This is the body-side half shell of a toy robot's right upper arm. It closes the arm and makes the elbow stiff enough to hold a pose. Datum: seam plane and shoulder pivot; elbow axis 33.4 below; depths run toward the body. Sizes in mm.

- Outer half: 4 dia screw bosses, on the elbow axis to depth 6.0, and 6.2 behind/21 below to depth 0.85. Screws are 2 × 6, head 3.8, from this side.
- Forearm knuckle: 15.7 dia, face at depth 5; bends 60°.
- Rubber ring: 7 bore, 1.5 cord, between knuckle and this half, squeezed 10 to 15 per cent for about 0.1 N m.
- Shoulder stem: 7 square neck from above; flange 10.2 wide, top 14.55 below; tail 8.8 wide, to 24 below.
- 67 N pull along the arm.
- 100,000 a year.

Elbow friction depends on how far the ring is squeezed, so no one should have to set it by feel. The elbow screw pulls this half hard onto the outer half's boss at depth 6.0. The ring's seat is at 6.3, which leaves 1.3 mm for a 1.5 mm cord: 13 per cent, whoever drives the screw.

A 6.6 mm sleeve round the boss centres the ring, and a 9.7 mm shoulder behind it takes the thrust. The rim round the knuckle stands 0.2 mm clear, so only the rubber presses.

The shell is ABS, 1.6 mm thick, and draws toward the body. Both screws bear on 1.6 mm floors at the bottom of wells, which leaves 4.4 mm of thread in the bosses and hides the heads.

At the top, half of the square opening and the roof over the stem's flange share the 67 N pull with the outer half. A rib beside the tail keeps the arm from rocking on its stem.

The model, in CadQuery:

```python
"""Upper arm inner right."""

import math
import cadquery as cq

WALL = 1.6
FLANK = 3  # degrees that a shell's flanks lean in from the seam
DRAFT = 0.7  # degrees on bosses, ribs and bores
PLAY = 0.2
RUN = 0.15  # play of a moulded journal or spigot
DEEP = 45  # a boss or rib this long is sure to reach the shell
SCREW_SIZE, SCREW_BOSS, SCREW_WELL = 2.0, 4.0, 4.3
SPIGOT = 0.8  # a screw boss enters the other half this far
STEM_NECK = 7
STEM_TAIL = (4.4, 2.75, -24)  # half across, half along, end
UPPER_ARM_ROWS = [(-27, -9.5, 10, 10.5), (-19.3, -13.8, 10, 11), (-15.2, -11.4, 8.6, 9.2), (-12.8, -7.3, 6.8, 6.6)]  # z, front, rear, height
UPPER_ARM_TOP = UPPER_ARM_ROWS[-1][0]
UPPER_ARM_SCREW, UPPER_ARM_JOINT = (6.2, -21), SPIGOT + 0.05
ELBOW_DROP, ELBOW_BARREL, ELBOW_INNER, KNUCKLE_HALF = 33.4, 16, 11, 5
ELBOW_JOINT = KNUCKLE_HALF + PLAY + SPIGOT  # the screw seats hard here
ELBOW_RING, ELBOW_RING_GAP = (7, 1.5), 1.3  # squeezed by an eighth: about 25 N, and 0.1 N m at the elbow
ELBOW = (0, -ELBOW_DROP)


def tan(angle):
    return math.tan(math.radians(angle))


def limb_section(at, front, rear, high, nose, tail, crown=0.5, blend=2.0):
    """Half a limb from its front seam to its rear seam; nose and tail are its bevels (along, up)."""
    left, right = front + (high - nose[1]) * tan(FLANK), rear - (high - tail[1]) * tan(FLANK)
    a, b = left + nose[0], right - tail[0]
    return at, [(front, 0, 0), (left, high - nose[1], blend), (a, high - crown, blend), ((a + b) / 2, high, 0), (b, high - crown, blend), (right, high - tail[1], blend), (rear, 0, 0)]


def bspline(poles):
    """A cubic B-spline with evenly spaced knots, clamped at its end poles."""
    last = len(poles) - 3
    points = [poles[0]]
    for i in range(1, last):
        before, after = 1 / (min(i, 2) + 1), 1 / (min(last - i, 2) + 1)
        points.append((poles[i] * before + poles[i + 1] * (2 - before - after) + poles[i + 2] * after) * 0.5)
    points.append(poles[-1])
    tangents = [(poles[1] - poles[0]) * 3, (poles[-1] - poles[-2]) * 3]
    return cq.Edge.makeSpline(points, tangents=tangents, parameters=[float(i) for i in range(last + 1)], scale=False)


def smooth_walls(curves):
    """The smooth wall through curves: a loft of whole limb sections, of which the half above the seam is kept."""
    sections = [cq.Wire.assembleEdges([c, c.mirror("YZ")]) for c in curves]
    return [face for face in cq.Solid.makeLoft(sections).Faces() if face.geomType() != "PLANE" and face.Center().x > 0]


def skin(rows, inset=0.0, creases=(), lean=2):
    """A half body lofted through rows, standing on its seam plane; inset shrinks it by a wall.

    It is smooth but for the rows named in creases. Its ends lean in by lean degrees."""
    slope = {0: tan(lean), len(rows) - 1: -tan(lean)}
    net = [[cq.Vector(at + slope.get(i, 0) * v, u, v) for u, v, _ in points] for i, (at, points) in enumerate(rows)]
    count, width = len(net), len(net[0])
    facing = {(i, j): (net[i + 1][j + 1] - net[i][j]).cross(net[i + 1][j] - net[i][j + 1]).normalized() for i in range(count - 1) for j in range(width - 1)}

    def sunk(i, j):
        normals = [facing[k, m].toTuple() for k in (i - 1, i) for m in (j - 1, j) if (k, m) in facing]
        end = inset if i == 0 else -inset
        move = [0.0, 0.0, 0.0]
        for _ in range(25):
            short = [inset - sum(a * b for a, b in zip(n, move)) for n in normals]
            move = [move[k] + sum(s * n[k] for s, n in zip(short, normals)) / len(normals) for k in range(3)]
            move[2] *= 0 < j < width - 1
            if i in slope:
                move[0] = end + slope[i] * move[2]
        return net[i][j] + cq.Vector(*move)

    def curve(i):
        points = [sunk(i, j) for j in range(width)] if inset else net[i]
        poles = []
        for j, (point, (*_, blend)) in enumerate(zip(points, rows[i][1])):
            if blend:
                before, after = points[j - 1] - point, points[j + 1] - point
                back = min(max(blend - 0.5 * inset, 0.4 * blend), 0.4 * before.Length, 0.4 * after.Length)
                poles += [point + before.normalized() * back, point, point + after.normalized() * back]
            else:
                poles.append(point)
        return bspline([cq.Vector(p.z, p.y, p.x) for p in poles])

    def flat_face(edges):
        return cq.Face.makeFromWires(cq.Wire.assembleEdges(edges))

    curves, breaks = [curve(i) for i in range(count)], [0, *creases, count - 1]
    walls = []
    for a, b in zip(breaks, breaks[1:]):
        if b == a + 1:
            walls.append(cq.Face.makeRuledSurface(curves[a], curves[b]))
        else:
            walls += smooth_walls(curves[a : b + 1])
    chords = [cq.Edge.makeLine(c.startPoint(), c.endPoint()) for c in (curves[0], curves[-1])]
    ends = [flat_face([c, chord]) for c, chord in zip((curves[0], curves[-1]), chords)]
    seam = [edge for face in walls for edge in face.Edges() if abs(edge.positionAt(0.5).x) < 1e-4]
    shell = cq.Shell.makeShell([*walls, *ends, flat_face([*seam, *chords])])
    return cq.Workplane(obj=cq.Solid.makeSolid(shell).fix())


def turned(at, *steps):
    """A body of revolution about x through steps (height, diameter); at is its y and z."""
    points = [(h, d / 2) for h, d in [(steps[0][0], 0), *steps, (steps[-1][0], 0)]]
    return cq.Workplane("XY", origin=(0, *at)).polyline(points).close().revolve(360, (0, 0, 0), (1, 0, 0))


def taper(length):
    """What a diameter gains by draft over that length."""
    return 2 * abs(length) * tan(DRAFT)


def post(at, diameter, start, end):
    """A round post of that diameter at start, which widens toward end by draft."""
    return turned(at, (start, diameter), (end, diameter + taper(end - start)))


def slab(y0, y1, z0, z1, start, end):
    """A rectangular block from start to end, widening by draft."""
    gain = taper(end - start)
    return (
        cq.Workplane("YZ", origin=(start, (y0 + y1) / 2, (z0 + z1) / 2))
        .rect(y1 - y0, z1 - z0)
        .workplane(offset=end - start)
        .rect(y1 - y0 + gain, z1 - z0 + gain)
        .loft(ruled=True)
    )


def screw_sleeve(at, joint):
    """The sleeve round a screw's well; the other half's boss meets it at joint."""
    return post(at, SCREW_WELL + 2.3, joint - SPIGOT, joint + DEEP)


def screw_well(at, joint):
    """Socket for the boss, clearance hole, and the well in which the head sinks."""
    socket, hole = SCREW_BOSS + RUN, SCREW_SIZE + 0.3
    return turned(at, (joint - SPIGOT - 0.01, socket + 0.3), (joint - SPIGOT + 0.3, socket), (joint, socket), (joint, hole), (joint + WALL, hole), (joint + WALL, SCREW_WELL), (joint + DEEP, SCREW_WELL + taper(DEEP)))


def upper_arm_form(inset=0.0):
    sections = [limb_section(z, front, rear, high, ((rear - front) / 6, 4.2), ((rear - front) / 6, 4.2), 0.4, 2.5) for z, front, rear, high in UPPER_ARM_ROWS]
    barrel = turned(ELBOW, (0, ELBOW_BARREL + 0.2 - 2 * inset), (ELBOW_INNER - 2.6, ELBOW_BARREL - 0.1 - 2 * inset), (ELBOW_INNER - 2.6 + 0.4, ELBOW_BARREL - 1 - 2 * inset), (ELBOW_INNER - inset + 0.01, ELBOW_BARREL - 1.4 - 2 * inset))
    return skin(sections, inset, creases=(1,), lean=DRAFT).union(barrel)


# An O-ring on the shoulder of its sleeve presses the knuckle against the outer half's rim.
shoulder = post(ELBOW, ELBOW_RING[0] + 1.8 * ELBOW_RING[1], KNUCKLE_HALF + ELBOW_RING_GAP, ELBOW_INNER + 1)
tail_rest = slab(-1.3, 3.6, STEM_TAIL[2] - 1.8, STEM_TAIL[2] + 3, STEM_TAIL[0] + 0.1, STEM_TAIL[0] + 0.1 + DEEP)

# bosses and ribs are left standing in the room
room = (
    upper_arm_form(WALL)
    .cut(screw_sleeve(UPPER_ARM_SCREW, UPPER_ARM_JOINT))
    .cut(screw_sleeve(ELBOW, ELBOW_JOINT))
    .cut(shoulder)
    .cut(tail_rest)
)

neck, rim = STEM_NECK / 2, KNUCKLE_HALF + PLAY
knuckle = post(ELBOW, ELBOW_BARREL + 0.5, rim, -1)
mouth = slab(-5.4, 5.4, -ELBOW_DROP, UPPER_ARM_ROWS[0][0] + WALL + 0.6, rim, -1)
neck_opening = slab(-neck, neck, UPPER_ARM_TOP - WALL - 0.3, 0, neck, -1)

result = (
    upper_arm_form()
    .cut(room)
    .cut(knuckle.union(mouth))
    .cut(neck_opening)
    .cut(screw_well(UPPER_ARM_SCREW, UPPER_ARM_JOINT))
    .cut(screw_well(ELBOW, ELBOW_JOINT))
)
```
